Cover a floor robot's roller brush and lead its dirt and air up to the dust bin.

Datum: the point where the roller's axis crosses the robot's centre plane; x right, y ahead, z up.
- Bristles: 56 mm across, x -72.5 to 88.5. The right bearing, 16 x 5 mm, starts at x 98; the removable guard below holds its lower half.
- Seat: bosses at z 0, for 2.9 mm screws at (±9, 38) and (±62, -38).
- A steel plate closes the left end at x -74. Its screw holes, y and z: (0, 34), (±23, 25).
- The guard's four hooks, 10 x 1.6 mm, rise at x ±24, y ±33 to ±34.6, and catch at z 2.5.
- Bin port: 42 x 22 mm, centred at x 0, z 170, facing ahead at y -28.9, leaning 1 degree ahead with height. Leave 3 mm for a seal.
- Chassis window at z 79 to 85: x ±32, y -30 to 4. Its lead edge may prop the part.
- Ceiling: z 200.
- Suction: 4,000 Pa. 1,000 a year.

Brush chamber and air riser are one ABS moulding, so no joint leaks between them. The shape is open below and closed on top, and it leaves the mould downward off its core.

The chamber is a half cylinder of 28.5 mm radius, 0.5 mm clear of the bristles. A smaller saddle beyond it takes the upper half of the right bearing, so the brush can drop out when the guard is off.

The riser, 64 x 34 mm at its root, stands over the rear of the chamber and narrows by 1 degree a side. That draft makes its rear face parallel to the bin's. It also brings the front wall against the window's lead edge, which props the riser when the bin presses on the seal.

Walls are 2.5 mm. Suction bends the 59 mm wide face with 0.5 x 0.004 x (59 / 2.5)² = 1.1 MPa.

The sole has four screw holes and four slots for the hooks. Three blocks at the left end take the plate's screws. That end and the port each need a slide.

The model, in build123d:

```python
"""Roller housing. About the roller's axis, with the riser that feeds the bin. The drive plate closes its left end."""

from build123d import *

THIN = 2.5
DRAFT = 1
FINE_DRAFT = 0.6
CLEAR = {2.5: 2.9, 2.9: 3.4, 3: 3.4, 3.5: 4, 4: 4.5, 5: 5.5, 6: 6.6, 8: 9}  # clearance holes, by screw
PILOT = {2.9: 2.3, 3.5: 2.7}  # cored holes for thread-forming screws
SIDES = (1, -1)  # right (+x), left


def both(*places):
    """The places, and their mirror images on the left."""
    return [(side * x, y) for side in SIDES for x, y in places]


TUB_SEAT = 25
ROLLER_Z = TUB_SEAT
CHAMBER_R, CHAMBER_ENDS, ROLLER_BEARING, IDLER_X = 28.5, (-74, 95), (8, 10.6, 16, 5), 98  # 688
DRIVE_PLATE_SCREWS = [(0, 34), *both((23, 25))]
PILOT_DEPTH = 7.5
ROLLER_OPENING = (-107, 111)
LATCHES = both((24, 0))
LATCH = (10, 1.6, CHAMBER_R + THIN + 2)
HOUSING_SCREWS = both((9, 38), (62, -38))
RISER, RISER_Y, RISER_ROOT, RISER_TOP, INLET, INLET_Z = (64, 34), -11.8, 5, 218, (42, 22), 195
FRONT, RIGHT = Plane.XZ, Plane.YZ  # depths on these run toward -y and +x
CUT, KEEP = Mode.SUBTRACT, Mode.INTERSECT


def draw(sketch, z0, z1, draft=0, on=Plane.XY, mode=Mode.ADD):
    """Extrudes a sketch from z0 to z1 along a plane's normal; with draft it narrows toward z1."""
    with BuildPart() as feature:
        extrude(sketch, amount=abs(z1 - z0), dir=(0, 0, 1), taper=draft)
        if z1 < z0:
            mirror(about=Plane.XY, mode=Mode.REPLACE)
    add(on.offset(z0).location * feature.part, mode=mode)


def rod(d, z0, z1, at=((0, 0),), draft=0, on=Plane.XY, mode=Mode.ADD):
    """Round bosses of diameter d at z0."""
    with BuildSketch() as sketch, Locations(*at):
        Circle(d / 2)
    draw(sketch.sketch, z0, z1, draft, on, mode)


def hole(d, z0, z1, at=((0, 0),), draft=0, on=Plane.XY):
    rod(d, z0, z1, at, draft, on, CUT)


def slab(w, h, r, z0, z1, at=((0, 0),), draft=0, on=Plane.XY, mode=Mode.ADD, turn=0):
    """Pads of w by h at z0 with corner radius r; at half the height they are oval."""
    with BuildSketch() as sketch, Locations(*at):
        if 2 * r >= h:
            SlotOverall(w, h, rotation=turn)
        elif r:
            RectangleRounded(w, h, r, rotation=turn)
        else:
            Rectangle(w, h, rotation=turn)
    draw(sketch.sketch, z0, z1, draft, on, mode)


def pocket(w, h, r, z0, z1, at=((0, 0),), draft=0, on=Plane.XY, turn=0):
    slab(w, h, r, z0, z1, at, draft, on, CUT, turn)


def vault(r, start, end, mode=Mode.ADD):
    """A half cylinder over the roller's axis; its end toward +x is drafted."""
    with BuildPart() as roof:
        rod(2 * r, start, end, on=RIGHT)
        slab(2 * (end - start), 3 * r, 0, 0, r + 1, [(start, 0)], DRAFT, mode=KEEP)
    add(roof.part, mode=mode)


def idler_cradle(end):
    _, ring, seat, _ = ROLLER_BEARING
    hole(seat, IDLER_X - 0.05, end, on=RIGHT)
    hole(ring + 2.4, CHAMBER_ENDS[1] - 1, ROLLER_OPENING[1], on=RIGHT)


w, h, top = *RISER, RISER_TOP - ROLLER_Z
(start, end), (latch_w, latch_t, latch_y), flange = CHAMBER_ENDS, LATCH, 43
with BuildPart() as housing:
    for y, z in DRIVE_PLATE_SCREWS:
        slab(20, 6.5, 0, 0, z + 3.5, [(start, y)], FINE_DRAFT)
    pocket(40, 2 * flange, 0, 0, top, [(start - 20, 0)])
    vault(CHAMBER_R + THIN, start, end + THIN + 0.4)
    vault(ROLLER_BEARING[2] / 2 + THIN, end, IDLER_X + ROLLER_BEARING[3])
    slab(70, 2 * flange, 6, 0, THIN)
    slab(140, flange, 6, 0, THIN, [(0, -flange / 2)])
    slab(w, h, 6, RISER_ROOT, top, [(0, RISER_Y)], DRAFT)
    vault(CHAMBER_R, start, end + 0.4, CUT)
    pocket(w - 2 * THIN, h - 2 * THIN, 3.5, RISER_ROOT, top - THIN, [(0, RISER_Y)], DRAFT)
    pocket(*INLET, 4, -RISER_Y, -RISER_Y + h, [(0, INLET_Z - ROLLER_Z)], on=FRONT)
    idler_cradle(ROLLER_OPENING[1])
    pocket(latch_w + 0.6, latch_t + 1.2, 0, 0, THIN, [(x, side * (latch_y + latch_t / 2 - 0.6)) for x, _ in LATCHES for side in SIDES])
    hole(CLEAR[2.9], 0, THIN, HOUSING_SCREWS)
    hole(PILOT[2.9], start, start + PILOT_DEPTH, DRIVE_PLATE_SCREWS, on=RIGHT)

result = housing.part
```
